- Fixed foot of a robot arm that carries 235 kg. Datum: turning axis at floor level; x forward, y left, z up.
- Floor: M24 bolts at (±262, ±300); Ø45 guide sleeves, up to 15 high, at the front two.
- Reducer plate, Ø340, sits at z = 185: 18 M16 threads on Ø280, first at 10°; Ø10 pin on Ø220 at 60°. Its oil must drain to an M22 plug on the left. Its case, Ø345 from z = 215 and Ø394 from z = 242, turns with the arm.
- Cable pipe, Ø75, on the axis.
- Stop block, 124 square, at (−278, 0, 210): M16 screws at ±45, Ø20 pins at x ± 32.
- Connector collar at x = −390, z = 98: M8 screws at ±170 across, ±52 up; opening 300 × 110.
- Guard: M8 screws at (−370, 0 and ±150, 212).
- A stop pin sweeps radius 253 to 293 down to z = 234.
- Tipping 24 kNm, turning 12 kNm, 96 kN on the block.
- 2,000 a year.

The base ties a 340 mm reducer plate to four bolts far outside it, and cables must pass beneath. That suits a hollow bell, sand-cast in ductile iron on one core.

Straight ahead, the tipping moment puts 24 / (2 × 0.524) = 23 kN on each bolt of a pair. Over a corner it is worse: 24 / 4 × √(1 / 0.262² + 1 / 0.3²) = 30 kN on one bolt. Feet 56 mm high reach out to the bolts, and two cross ribs join them to the skirt. The skirt is 670 mm across at the foot, with a 26 mm wall.

Only four 92 mm pads touch the floor. The rest stays 26 mm clear, so little is milled and the foot doesn't rock on a cast skin.

The roof under the reducer is 35 mm thick, and its screws go in from below. A shallow sump round the pipe collects the oil. A drilled way in a cast rib leads it to the plug face on the left.

The tunnel at the rear carries the collar face and the pads for stop block and guard. The seats for reducer, stop block, guard and plug are milled from the cast skin with 3 to 4 mm of stock.

The pattern is drawn upward. A round drain boss would overhang the skirt by 10 mm and lock in the sand, so the boss is a rib that runs down into the skirt at its full width of 34 mm, with 1.5° of draft on front and sides. An upright collar face would drag along 172 mm of sand, so it leans by 1.5° too. It has 3 mm of stock at the top and 3 + 172 × tan 1.5° = 7.5 mm at the bottom, and is milled flat at x = −390.

The model, in CadQuery:

```python
"""Base."""

import math
import cadquery as cq

UP, DOWN, FORE, AFT, LEFT = (cq.Vector(*v) for v in ((0, 0, 1), (0, 0, -1), (1, 0, 0), (-1, 0, 0), (0, 1, 0)))


class Seat:
    def __init__(self, name, at, out, d, height, mouth=0):  # mouth: where the lead-in is
        self.name, self.at, self.out, self.d, self.height, self.mouth = name, at, out, d, height, mouth


class Flat:
    def __init__(self, name, at, out, size, height):
        self.name, self.at, self.out, self.size, self.height = name, at, out, size, height


class Holes:
    def __init__(self, name, at, out, d, depth, kind="clear", pitch=None):  # kind: clear, blind, tap or ream
        self.name, self.at, self.out, self.d, self.depth, self.kind, self.pitch = name, at, out, d, depth, kind, pitch


def polar(radius, angle, about=(0, 0)):
    return about[0] + radius * math.cos(math.radians(angle)), about[1] + radius * math.sin(math.radians(angle))


def evenly(count, first=0):
    return [first + 360 * k / count for k in range(count)]


def spots(at, out, pairs):
    """Points on the face through at; pairs are (x, y), (x, z) or (y, z), whichever lie in it."""
    u, v = (LEFT, UP) if out.x else (FORE, UP) if out.y else (FORE, LEFT)
    return [cq.Vector(at) + u * a + v * b for a, b in pairs]


def ring(at, out, circle, angles):
    return spots(at, out, [polar(circle / 2, a) for a in angles])


def corners(a, b):
    return [(a, b), (-a, b), (-a, -b), (a, -b)]


def oblong(u, v, width, height, radius):
    return [(u + a, v + b, radius) for a, b in corners(width / 2 - radius, height / 2 - radius)]


DRAFT = 1.5
STOCK = 3
LEAD_IN = 0.8
PLAY = 0.06
PITCH = {3: 0.5, 4: 0.7, 5: 0.8, 6: 1, 8: 1.25, 10: 1.5, 12: 1.75, 16: 2, 20: 2.5, 24: 3}
CLEAR = {3: 3.4, 4: 4.5, 5: 5.5, 6: 6.6, 8: 9, 10: 11, 12: 13.5, 16: 17.5}
DRILL_POINT = 0.182
JIG_POINT = 0.3
TOOLING = 6.8  # holes by which a casting is screwed to the fixture; later they drain it, or are shut
DRIVE_PIN = (10, 30)
ZERO_PIN = 8
DRAIN = 22
PORT_PITCH = 1.5


def dowel_hole(at, out, circle, angle, size=DRIVE_PIN):
    """A diamond pin clocks each reducer to both of its links."""
    return Holes("dowel", ring(at, out, circle, [angle]), out, size[0], size[1] / 2 + 0.5, "ream")


def zero_hole(at, out, depth=ZERO_PIN):
    """Each joint has one in both of its links. They line up when the axis stands at zero, and only then do the two pins of the calibration gauge go in."""
    return Holes("zero mark", [cq.Vector(at)], out, ZERO_PIN, depth, "ream")


RV1_PLATE = 340
BASE_LOW, BASE_SKIRT, BASE_NECK, NECK_D, BASE_D, BASE_WALL = 26, 176, 238, 410, 670, 26
BASE_ROOF, RV1_FACE, BASE_PAD, BASE_REAR, TUNNEL_HALF, TUNNEL_TOP = 150, 185, 212, -390, 205, 198
FOOT_TOP, FOOT_BOLT, FOOT_SPARE, FOOT_TAPS, RIB_X = 56, (262, 300), (322, 228), ((312, 298), (350, 280)), 188
FLOOR_SLEEVE, SPOT_FACE = (45, 15), (52, 2)  # H7 bores in the front feet, for the foundation's two guide sleeves
FOOT = [(200, 150, 20), (290, 130, 20), (350, 215, 24), (352, 330, 22), (200, 332, 20)]
STOP_RADIUS = 273
STOP_BLOCK = (124, 124)
STOP_AT = cq.Vector(-278, 0, 210)
STOP_DOWEL = (20, 40)
PIPE_D = 75
SUMP, SUMP_OUTLET, DRAIN_FACE, DRAIN_Z, DRAIN_BOSS = (110, 6), (-24, 43), 318, 166, 34  # axis 1 drains from under its reducer to the left side
TUNNEL_ROOF = 170
STUD_DEPTH = 17
BOX_Z = 98
COLLAR_SCREWS, CABLE_PORT = corners(170, 52), (300, 110, 25)
BOX_SCREWS = (-150, 0, 150)
BASE_FLOOR_HOLES = Holes("M24 floor bolts and transport bolts", spots((0, 0, FOOT_TOP), UP, corners(*FOOT_BOLT) + corners(*FOOT_SPARE)), UP, 30, FOOT_TOP + 4)
BASE_FOOT_HOLES = Holes("fork lift set", spots((0, 0, FOOT_TOP), UP, [p for at in FOOT_TAPS for p in corners(*at)]), UP, 12, 18, "tap")
BASE_TOOLING = Holes("tooling holes", spots((0, 0, FOOT_TOP), UP, corners(355, 322)), UP, TOOLING, FOOT_TOP - BASE_LOW + 2)
BASE_CARRIER_HOLES = Holes("carrier screws", ring((0, 0, RV1_FACE), UP, 280, evenly(18, 10)), UP, CLEAR[16], RV1_FACE - BASE_ROOF + 2)
BASE_STOP_HOLES = Holes("stop block", spots(STOP_AT, UP, corners(45, 45)), UP, 16, 26, "tap")
BASE_STOP_DOWELS = Holes("stop dowels", spots(STOP_AT, UP, [(-32, 0), (32, 0)]), UP, STOP_DOWEL[0], STOP_DOWEL[1] / 2 + 0.5, "ream")
BASE_GUARD_HOLES = Holes("guard", spots((-370, 0, BASE_PAD), UP, [(0, y) for y in BOX_SCREWS]), UP, 8, 16, "tap")
BASE_SPARE_HOLES = Holes("movable stops", ring((0, 0, 202), UP, 2 * STOP_RADIUS - 16, range(-150, 151, 15)), UP, 12, 18, "tap")
BASE_COLLAR_HOLES = Holes("collar", spots((BASE_REAR, 0, BOX_Z), AFT, COLLAR_SCREWS), AFT, 8, 18, "tap")
BASE_COLLAR_FACE = Flat("collar face", (BASE_REAR, 0, (BASE_LOW + TUNNEL_TOP) / 2), AFT, (2 * TUNNEL_HALF + 4, TUNNEL_TOP - BASE_LOW + 4), STOCK + 5)  # the draft adds 4.5 to the stock at the bottom
BASE_EARTH_HOLE = Holes("earth screw", [cq.Vector(-80, -48, BASE_ROOF)], DOWN, 6, 14, "tap")
BASE_CLAMP_HOLE = Holes("harness clamp", [cq.Vector(-344, 0, TUNNEL_ROOF)], DOWN, 8, STUD_DEPTH + 1, "tap")
BASE_DOWEL_HOLE, BASE_ZERO = dowel_hole((0, 0, RV1_FACE), UP, 220, 60), zero_hole((0, NECK_D / 2 + 2, 226), LEFT)
BASE_DRAIN = Holes("oil drain", [cq.Vector(SUMP_OUTLET[0], DRAIN_FACE, DRAIN_Z)], LEFT, DRAIN, 17, "tap", PORT_PITCH)
BASE_OIL_WAYS = [
    Holes("sump outlet", [cq.Vector(*SUMP_OUTLET, RV1_FACE - SUMP[1])], UP, 10, RV1_FACE - SUMP[1] - DRAIN_Z, "blind"),
    Holes("drain passage", BASE_DRAIN.at, LEFT, DRAIN - 2, DRAIN_FACE - SUMP_OUTLET[1] - 2, "blind"),
]
BASE_UNDER = [
    *[Seat("foot pad", p, DOWN, 104, STOCK) for p in spots((0, 0, 0), UP, corners(*FOOT_BOLT))],
    *[Seat("guide sleeve bore", (FOOT_BOLT[0], y, FLOOR_SLEEVE[1]), DOWN, *FLOOR_SLEEVE, FLOOR_SLEEVE[1]) for y in (-FOOT_BOLT[1], FOOT_BOLT[1])],
    Seat("screw face", (0, 0, BASE_ROOF), DOWN, 330, STOCK),
    BASE_EARTH_HOLE,
]
BASE_ABOVE = [
    Seat("neck", (0, 0, BASE_NECK), UP, 424, STOCK + 1),
    Seat("reducer room", (0, 0, RV1_FACE + 8), UP, 356, 45, 45),
    Seat("carrier seat", (0, 0, RV1_FACE), UP, RV1_PLATE + PLAY, 8, 8),
    Seat("O-ring recess", (0, 0, RV1_FACE - 2), UP, 119.5, 2),
    Seat("sump", (0, 0, RV1_FACE - SUMP[1]), UP, SUMP[0], SUMP[1] - 2),
    Seat("pipe seat", (0, 0, BASE_ROOF - 1), UP, PIPE_D, RV1_FACE - SUMP[1] - BASE_ROOF + 1, RV1_FACE - SUMP[1] - BASE_ROOF + 1),
    *[Seat("bolt face", p, UP, *SPOT_FACE) for p in spots((0, 0, FOOT_TOP - SPOT_FACE[1]), UP, corners(*FOOT_BOLT))],
    *[Seat("stop pad", STOP_AT + LEFT * y, UP, STOP_BLOCK[0] + 12, STOCK) for y in (-40, 0, 40)],
    Flat("drain plug face", BASE_DRAIN.at[0], LEFT, (DRAIN_BOSS + 4, DRAIN_BOSS + 4), STOCK + 1),
    *[Seat("guard pad", p, UP, 44, STOCK) for p in BASE_GUARD_HOLES.at],
    BASE_CARRIER_HOLES, BASE_DOWEL_HOLE, BASE_STOP_HOLES, BASE_STOP_DOWELS, BASE_GUARD_HOLES, BASE_SPARE_HOLES,
]


def tangents(circles):
    """A belt anticlockwise round circles (u, v, radius): the direction from each centre to where it leaves."""
    return [math.degrees(math.atan2(b[1] - a[1], b[0] - a[0]) - math.acos((a[2] - b[2]) / math.dist(a[:2], b[:2]))) for a, b in zip(circles, circles[1:] + circles[:1])]


def contour(outline, points):
    """A closed wire through (u, v) or (u, v, corner radius), from a sharp corner."""
    flat = [cq.Vector(p[0], p[1]) for p in points]
    outline = outline.moveTo(flat[0].x, flat[0].y)
    for k in range(1, len(points)):
        here = flat[k]
        if len(points[k]) < 3:
            outline = outline.lineTo(here.x, here.y)
            continue
        radius = points[k][2]
        a, b = (flat[k - 1] - here).normalized(), (flat[(k + 1) % len(flat)] - here).normalized()
        half = math.acos(a.dot(b)) / 2
        start, end = here + a * (radius / math.tan(half)), here + b * (radius / math.tan(half))
        middle = here + (a + b).normalized() * (radius / math.sin(half) - radius)
        outline = outline.lineTo(start.x, start.y).threePointArc(middle, end)
    return outline.close()


def belt(outline, circles, inset=0.0):
    ways = tangents(circles)
    for k, a in enumerate(circles):
        sweep = (ways[k] - ways[k - 1]) % 360
        start, middle, end = [polar(a[2] - inset, ways[k - 1] + sweep * t, a) for t in (0, 0.5, 1)]
        outline = outline.lineTo(*start) if k else outline.moveTo(*start)
        outline = outline.threePointArc(middle, end)
    return outline.close()


def turned(profile, at=(0, 0, 0), out=UP):
    """(radius, height[, corner radius]) revolved about the axis that points out."""
    side = LEFT if out.x else FORE
    return contour(cq.Workplane(cq.Plane(at, side, side.cross(out))), profile).revolve(360, (0, 0), (0, 1))


def level(z):
    return cq.Workplane("XY", origin=(0, 0, z))


def drafted(start, circles, height, edge=0, draft=DRAFT, inset=0.0):
    """A belt outline drawn upwards from a level, narrowing by the draft, with its far edges rounded."""
    sections = [belt(level(start + h), circles, inset + h * math.tan(math.radians(draft))).val() for h in (0, height)]
    body = cq.Workplane(obj=cq.Solid.makeLoft(sections, True))
    return body.faces(">Z").edges().fillet(edge) if edge else body


def boss(at, out, d, height, draft=3):
    """A round boss whose face, d across, lies at that point."""
    return turned([(0, -height), (d / 2 + height * math.tan(math.radians(draft)), -height), (d / 2, 0), (0, 0)], at, out)


def drilled(holes):
    """Drill diameter and depth for a set of holes."""
    if holes.kind == "tap":
        pitch = holes.pitch or PITCH[holes.d]
        return round(holes.d - pitch + 0.01, 1), holes.depth + 2.5 * pitch
    return (holes.d - 0.2, holes.depth + 0.5) if holes.kind == "ream" else (holes.d, holes.depth)


def cutters(feature):
    """The metal that a machined feature takes away."""
    if isinstance(feature, Flat):
        plane = cq.Plane(feature.at, LEFT if feature.out.x else FORE, feature.out)
        return [cq.Workplane(plane).rect(*feature.size).extrude(feature.height + 0.5)]
    r = feature.d / 2
    if isinstance(feature, Seat):
        wall = [(r, feature.height + 0.5)]
        if feature.mouth:
            wall = [(r, feature.mouth - LEAD_IN), (r + LEAD_IN + 0.5, feature.mouth + 0.5)]
        return [turned([(0, 0), (r, 0), *wall, (0, wall[-1][1])], feature.at, feature.out)]
    drill, deep = drilled(feature)
    point = 0 if feature.kind == "clear" else drill * (JIG_POINT if feature.kind == "blind" else DRILL_POINT)
    foot = [(r, -feature.depth), (drill / 2, -feature.depth)] if drill < feature.d else []
    profile = [(0, 2), (r, 2), *foot, (drill / 2, -deep), (0, -deep - point)]
    return [turned(profile, p, feature.out) for p in feature.at]


def machine(body, *features):
    """Cuts faces, seats and holes out of the part."""
    return cq.Workplane(obj=body.val().cut(*[tool.val() for feature in features for tool in cutters(feature)]))


def base_skin():
    drain_top = DRAIN_Z + DRAIN_BOSS / 2 - BASE_LOW
    ribs = []
    for x in (-RIB_X, RIB_X):
        sections = [belt(level(z), [(x, -reach, r), (x, reach, r)]).val() for z, reach, r in ((BASE_LOW, 330, 17), (BASE_SKIRT - 4, 292, 13))]
        ribs.append(cq.Workplane(obj=cq.Solid.makeLoft(sections, True)).faces(">Z").edges().fillet(9))

    # the collar face, with its draft and stock
    collar = cq.Plane((BASE_REAR - STOCK, 0, TUNNEL_TOP), LEFT, FORE + DOWN * math.tan(math.radians(DRAFT)))
    tunnel = drafted(BASE_LOW, oblong(BASE_REAR + 90, 0, 240, 2 * TUNNEL_HALF, 20), TUNNEL_TOP - BASE_LOW, edge=12)
    tunnel = tunnel.cut(cq.Workplane(collar).rect(1000, 1000).extrude(-100))

    parts = [
        turned([(0, BASE_LOW), (BASE_D / 2, BASE_LOW), (BASE_D / 2 - 28, BASE_SKIRT, 18), (NECK_D / 2 + 3, 208, 8), (NECK_D / 2, BASE_NECK + STOCK), (168, BASE_NECK + STOCK), (166, RV1_FACE + STOCK), (0, RV1_FACE + STOCK)]),
        drafted(BASE_LOW, oblong(0, 0, 2 * RIB_X, 600, 20), BASE_SKIRT - BASE_LOW - 7, edge=8, draft=4),
        *[drafted(BASE_LOW, [(sx * x, sy * y, r) for x, y, r in FOOT][::sx * sy], FOOT_TOP - BASE_LOW, edge=5, draft=3) for sx, sy in corners(1, 1)],
        *ribs,
        *[boss(p, DOWN, 92, BASE_LOW + STOCK) for p in spots((0, 0, -STOCK), UP, corners(*FOOT_BOLT))],
        drafted(BASE_SKIRT, oblong(STOP_AT.x, 0, *STOP_BLOCK, 8), STOP_AT.z + STOCK - BASE_SKIRT, draft=3, inset=-3),
        *[boss(p + UP * STOCK, UP, 30, 30) for p in BASE_GUARD_HOLES.at],
        *[boss(p, UP, 36, 26, 20) for p in BASE_SPARE_HOLES.at],
        drafted(BASE_LOW, oblong(SUMP_OUTLET[0], DRAIN_FACE + STOCK - 25, DRAIN_BOSS, 50, 5), drain_top, edge=2, inset=-drain_top * math.tan(math.radians(DRAFT))),  # the drain boss runs down into the skirt, so that the pattern can be drawn
    ]
    return cq.Workplane(obj=tunnel.val().fuse(*[part.val() for part in parts]).clean())


def base_room():
    inside = BASE_D / 2 - BASE_WALL
    room = turned([(0, BASE_LOW - 1), (inside, BASE_LOW - 1), (inside - 24, BASE_ROOF + 6, 20), (212, BASE_ROOF + 30, 16), (170, BASE_ROOF + 4), (160, BASE_ROOF - STOCK), (33, BASE_ROOF - STOCK), (33, RV1_FACE + 10), (0, RV1_FACE + 10)])
    port = belt(cq.Workplane("YZ", origin=(BASE_REAR - 10, 0, 0)), oblong(0, BOX_Z, *CABLE_PORT)).extrude(-200 - (BASE_REAR - 10))
    tunnel = belt(cq.Workplane("YZ", origin=(BASE_REAR + 30, 0, 0)), oblong(0, TUNNEL_ROOF - 66, 360, 132, 20)).extrude(-190 - (BASE_REAR + 30))
    # the rib that the drain runs in
    rib = belt(level(BASE_ROOF + 1), [(SUMP_OUTLET[0], y, DRAIN_BOSS / 2) for y in (140, DRAIN_FACE)]).extrude(RV1_FACE - BASE_ROOF - 1)
    return room.union(port).union(tunnel).cut(rib)


base = base_skin().cut(base_room())
result = machine(
    base, *BASE_UNDER, *BASE_ABOVE, BASE_TOOLING, BASE_FLOOR_HOLES, BASE_FOOT_HOLES, BASE_COLLAR_FACE,
    BASE_COLLAR_HOLES, BASE_CLAMP_HOLE, BASE_ZERO, BASE_DRAIN, *BASE_OIL_WAYS,
)
```
